This wheel turns a small drone's propeller shaft at up to 16,700 rpm and passes on 2.8 mN·m at most, without lubricant. Its datum is a shoulder where the steel shaft steps from 1.47 mm down to a knurled 1.2 mm: the driving pinion (11 teeth, module 0.3, 20°, profile shift +0.25, teeth thinned by 0.04 mm) stands 6.3 mm to the side, up to 0.14 mm out either way, and reaches from 0.25 mm below the shoulder to 3.15 mm above it, while the shaft floats 0.25 mm up and 0.05 mm down. The propeller's hub ends 4.15 mm above the shoulder and needs about 1 mm free beneath it for prying off, and the housing leaves a radius of 5.35 mm. With four to an aircraft, 800,000 are needed a year.

Acetal slides well without grease and moulds accurately, so the wheel is injection moulded in one piece. At 6.3 mm centres the pinion calls for 31 teeth with a shift of −0.25. They are thinned by 0.08 mm to give 0.12 mm of backlash in all. The tips measure 9.75 mm across, about 0.5 mm clear of the housing.

The teeth are 2.2 mm wide and stay within the pinion's length as the shaft floats. Force on them is 2.8/4.65 = 0.6 N.

A 4 mm hub lengthens the bore to 3.15 mm for a better grip and leaves exactly 1 mm under the propeller. The bore is 1.12 mm, a press fit on the knurl. Its lead-in widens it by only 0.06 mm a side, because the shoulder that stops the wheel is just 0.135 mm wide.

CAD program (CadQuery, mm):

```python
"""Main gear."""

import math
import cadquery as cq

DRAFT = math.tan(math.radians(0.7))
MODULE = 0.3
WHEEL_TEETH = 31
SHIFT = 0.25
DEDENDUM = 1.55
WHEEL_THINNING = 0.08
SEAT_D = 1.2
GEAR_BORE = SEAT_D - 0.08
PRY_GAP = 1
GEAR_Z = 29.25
GEAR_W = 2.2
GEAR_HUB_D = 4.2
PROP_Z = 33.4


def polar(r, angle):
    return r * math.cos(math.radians(angle)), r * math.sin(math.radians(angle))


def turned(profile):
    """A profile of (r, z) revolved about z."""
    return cq.Workplane("XZ").polyline(profile).close().revolve(360, (0, 0, 0), (0, 1, 0))


def post(d, root, tip, draft=DRAFT):
    """A boss or core pin on the z axis, d across at its tip and thicker toward its root."""
    return turned([(0, root), (d / 2 + draft * abs(tip - root), root), (d / 2, tip), (0, tip)])


def gear_outline(teeth, shift, thinning):
    """Involute teeth at 20 degrees, one of them on +x; radial flanks and a round root leave room for the other wheel's tips."""
    pitch, pressure = MODULE * teeth / 2, math.radians(20)
    base, root, tip = pitch * math.cos(pressure), pitch + MODULE * (shift - DEDENDUM), pitch + MODULE * (shift + 1)
    thick = MODULE * (math.pi / 2 + 2 * shift * math.tan(pressure)) - thinning

    def half_angle(r):
        roll = math.acos(min(base / r, 1))
        return math.degrees(thick / (2 * pitch) + math.tan(pressure) - pressure - math.tan(roll) + roll)

    foot = root + 0.3 * MODULE
    start = max(base, foot + 0.03)
    radii = [start + (tip - start) * k / 3 for k in range(4)]
    outline = cq.Workplane("XY").moveTo(*polar(foot, -half_angle(start)))
    for k in range(teeth):
        at, step = 360 * k / teeth, 360 / teeth
        rising = [polar(r, at - half_angle(r)) for r in radii]
        falling = [polar(r, at + half_angle(r)) for r in reversed(radii)]
        outline = (
            outline.lineTo(*rising[0])
            .spline(rising[1:], includeCurrent=True)
            .lineTo(*falling[0])
            .spline(falling[1:], includeCurrent=True)
            .lineTo(*polar(foot, at + half_angle(start)))
            .threePointArc(polar(root, at + step / 2), polar(foot, at + step - half_angle(start)))
        )
    return outline.close()


def hub_bore(d, length, lead=0.2):
    return turned([(0, 0), (d / 2 + lead, 0), (d / 2, 0.3), (d / 2, length), (0, length)])


def make_main_gear():
    return (
        gear_outline(WHEEL_TEETH, -SHIFT, WHEEL_THINNING)
        .extrude(GEAR_W)
        .union(post(GEAR_HUB_D - 0.2, GEAR_W, PROP_Z - PRY_GAP - GEAR_Z))
        .cut(hub_bore(GEAR_BORE, PROP_Z - GEAR_Z, 0.06))  # its face stops on the shaft's shoulder
    )


result = make_main_gear()
```
